- Job: lead magnetic flux from the end of a coil core down to a rocking armature.
- Datum: core axis, at the inner face of an upright frame leg; x runs from the leg towards the coil's middle.
- Core: 9.5 mm diameter, end face at x 2.66. An M3 screw through the leg pulls it up.
- Frame floor: 19.2 mm below the axis.
- Armature: 20 mm wide, its end at x 5.75 when closed; its stop pin then rests 16.54 mm below the axis.
- The coil's end board has a ledge 10 mm wide, 6.7 mm above the axis, which needs an edge beneath it to stop the coil turning.
- Can lining: 13.29 mm either side of centre.
- Pull about 15 N. Make 20,000 yearly.

Flux has to turn a corner with little loss, so one piece of soft steel is bent into an angle; a joint would add a gap. DC01 is pierced and bent in a progressive die, annealed to restore its magnetic softness, and nickel plated.

The 2.66 mm thickness fills the space between core and leg, and puts the top of the foot exactly where the stop pin lands when the foot lies on the floor. At 24 mm wide it has 64 mm² of section, close to the core's 71 mm², and clears the lining by 1.3 mm a side.

The foot reaches x 13, overlapping the armature by 7.25 mm. At 15 N over 145 mm² the gap carries about 0.51 T, so the foot carries 0.51 x 145/64 = 1.2 T, before leakage.

The upright ends 6.5 mm above the axis. Its 6 mm corner radii leave 12 mm of flat edge under the ledge.

The model, in build123d:

```python
"""Lower pole. Its foot lies on the frame's floor.

The origin is the brief's datum, but x runs the other way here: the foot reaches x = -13. z points up.
"""

from build123d import *

FRAME_Z = 2.2
LEG_X = 22.5
EDGE_R = 1
IRON_T = 2.66
IRON_W = 24
IRON_R = 1.4
POLE_TIP_X, POLE_TOP, POLE_CORNER_R, SCREW_HOLE_D = 9.5, 6.5, 6, 3.3
DOWEL_Y = 6.5
DOWEL_TIGHT = 1.98
CORE_Z = 21.4
LOWER_DROP = CORE_Z - FRAME_Z - IRON_T / 2  # from the core's axis to the middle of a pole's foot


def pole_line(drop):
    return [(-IRON_T / 2, POLE_TOP), (-IRON_T / 2, -drop), (POLE_TIP_X - LEG_X, -drop)]


def bent(line, t, r):
    """Section of sheet t thick along its middle line, with bends of inside radius r."""
    with BuildSketch() as section:
        with BuildLine():
            if len(line) > 2:
                FilletPolyline(*line, radius=r + t / 2)
            else:
                Line(*line)
        trace(line_width=t)
    return section.sketch


drop = LOWER_DROP
dowelled = False

with BuildPart() as angle:
    with BuildSketch(Plane.XZ):
        add(bent(pole_line(drop), IRON_T, IRON_R))
    extrude(amount=IRON_W / 2, both=True)
    fillet(angle.edges().filter_by(Axis.X).group_by(Axis.Z)[-1], POLE_CORNER_R)
    fillet(angle.edges().filter_by(Axis.Z).group_by(Axis.X)[0], EDGE_R)
    with Locations(Rot(Y=90)):
        Hole(SCREW_HOLE_D / 2)
        if dowelled:
            with GridLocations(0, 2 * DOWEL_Y, 1, 2):
                Hole(DOWEL_TIGHT / 2)

result = angle.part
```
